A robot's side brush hangs from an arm whose pivot tube, about 29 mm across, turns in the base plate; this collar sits on the tube's top end, carries the arm's weight and turns with it. Heights are from the tube's top, angles anticlockwise from the brush, seen from above. The tube has two slots 6.2 mm wide and 6 deep, at 90 and 270 degrees, and a 3.1 mm hole at 0 degrees, 3.5 down. A loose gear lies below, its top at -7.5. With the arm out, a fixed round stop, 7 mm across, stands at radius 28 and 116.5 degrees. The gear's lug pushes anticlockwise at radius 19, its face 4 mm short of the 132 degree line. A spring of up to 16 N, when a wall folds the arm right in, pulls at radius 22, 156 degrees, 5 mm above the tube. A blow on the brush puts 5.6 N·m onto the stop. A 25 mm motor rises from the tube. 1,500 a year.

Stop and lug both act from the clockwise side, so one finger along the 132 degree line serves both. It is 8 mm wide, which brings its face to the lug, and 4.4 mm thick. The blow presses on it with 5.6 / 0.027 = 207 N. At the hub's edge, 10 mm inward, that bends it with 207 × 10 / 47 mm³ = 44 MPa. Glass-filled nylon, PA6-GF30, moulds in one shot and bears about 100 MPa when damp. Sharp inside corners at the finger's root would raise the stress two to three times, to 90 to 130 MPa, and a blow could crack it there. So both corners have a radius of 0.8 mm, which ends where the lug begins: the peak is about 1.8 × 44 = 79 MPa.

Two dogs drop into the tube's slots and carry the torque, about 200 N each, so the screw does not have to. An M3 set screw in a lug at 0 degrees enters the tube's hole and only carries the arm's weight.

The bore tapers with the tube, which also gives the mould its draft. A boss at 156 degrees, tied to the hub by a rib, is threaded M3 for the spring's post. The underside is flat. It is drawn 0.05 mm above the gear, and settles on it under the arm's weight.

The part in CadQuery (millimetres):

```python
"""Swing collar, drawn about the pivot with the brush toward +x. Heights are from the floor: the tube's top is at z = 88."""

from math import cos, radians, sin, tan
import cadquery as cq

SIDES = (1, -1)  # left, right
DRAFT = 0.6  # on moulded walls
RIB_COVE = 0.8  # inside corners at the finger's root
ARM_Z = (40, 51)
TUBE_D = 29.6
TUBE_TOP = 88
LOCK_Z = 84.5
LOCK_LUG = 19.5
BUSH_D = 35
DOG_W, DOG_Z = 6, 82  # two slots in the tube's top take the collar's dogs
SWING_Z = (74.5, 80.5)
FINGER_TURN = 132
FINGER_L = 27
FINGER_W = 8
FINGER_T = 4.4
ARM_POST = (22, 156)
SMALL_D = 25


def polar(r, angle, about=(0, 0)):
    return about[0] + r * cos(radians(angle)), about[1] + r * sin(radians(angle))


def tube_d(z):
    """The pivot tube tapers, and the collar's bore with it."""
    return TUBE_D - 2 * (z - ARM_Z[1]) * tan(radians(0.52))


COLLAR_Z = SWING_Z[1] + 0.05
HEIGHT = TUBE_TOP - COLLAR_Z

post = polar(*ARM_POST)
base = cq.Workplane("XY", origin=(0, 0, COLLAR_Z))

finger = (
    base.pushPoints([polar(FINGER_L / 2, FINGER_TURN)])
    .slot2D(FINGER_L + FINGER_W, FINGER_W, FINGER_TURN)
    .extrude(FINGER_T, taper=DRAFT)
)
arm_post = base.pushPoints([post]).circle(6.6 / 2).extrude(HEIGHT, taper=DRAFT)
rib = (
    base.transformed(rotate=(0, 0, ARM_POST[1]))
    .center((TUBE_D / 2 + ARM_POST[0]) / 2, 0)
    .rect(ARM_POST[0] - TUBE_D / 2, 2.4)
    .extrude(HEIGHT, taper=DRAFT)
)

# A hub on the pivot tube. Two dogs carry the torque; a set screw in the tube's wall carries the arm's weight.
hub = base.circle((BUSH_D - 0.6) / 2).extrude(HEIGHT, taper=DRAFT)
lug = (
    base.center((TUBE_D / 2 + LOCK_LUG) / 2, 0)
    .rect(LOCK_LUG - TUBE_D / 2, 7.2)
    .extrude(HEIGHT, taper=DRAFT)
)
bore = base.circle((tube_d(COLLAR_Z) + 0.15) / 2).extrude(HEIGHT, taper=0.52)
dog_in, dog_out = SMALL_D / 2 + 0.4, TUBE_D / 2 + 0.6
dogs = (
    cq.Workplane(cq.Plane((0, 0, TUBE_TOP), (1, 0, 0), (0, 0, -1)))
    .pushPoints([(0, s * (dog_in + dog_out) / 2) for s in SIDES])
    .rect(DOG_W - 0.2, dog_out - dog_in)
    .extrude(TUBE_TOP - DOG_Z - 0.2, taper=DRAFT)
)
set_screw = cq.Workplane("YZ", origin=(10, 0, LOCK_Z)).circle(3 / 2).extrude(LOCK_LUG - 10)

body = (
    finger.union(arm_post)
    .union(rib)
    .union(hub)
    .union(lug)
    .cut(bore)
    .union(dogs)
    .cut(set_screw)
)

roots = [
    (*polar(s * FINGER_W / 2, FINGER_TURN + 90, polar(BUSH_D / 2 - 0.3, FINGER_TURN)), COLLAR_Z + FINGER_T / 2)
    for s in SIDES
]
root_edges = [body.edges(cq.selectors.NearestToPointSelector(root)).val() for root in roots]
body = body.newObject(root_edges).fillet(RIB_COVE)  # a blow bends the finger here

result = body.cut(base.pushPoints([post]).circle(3 / 2).extrude(HEIGHT))
```
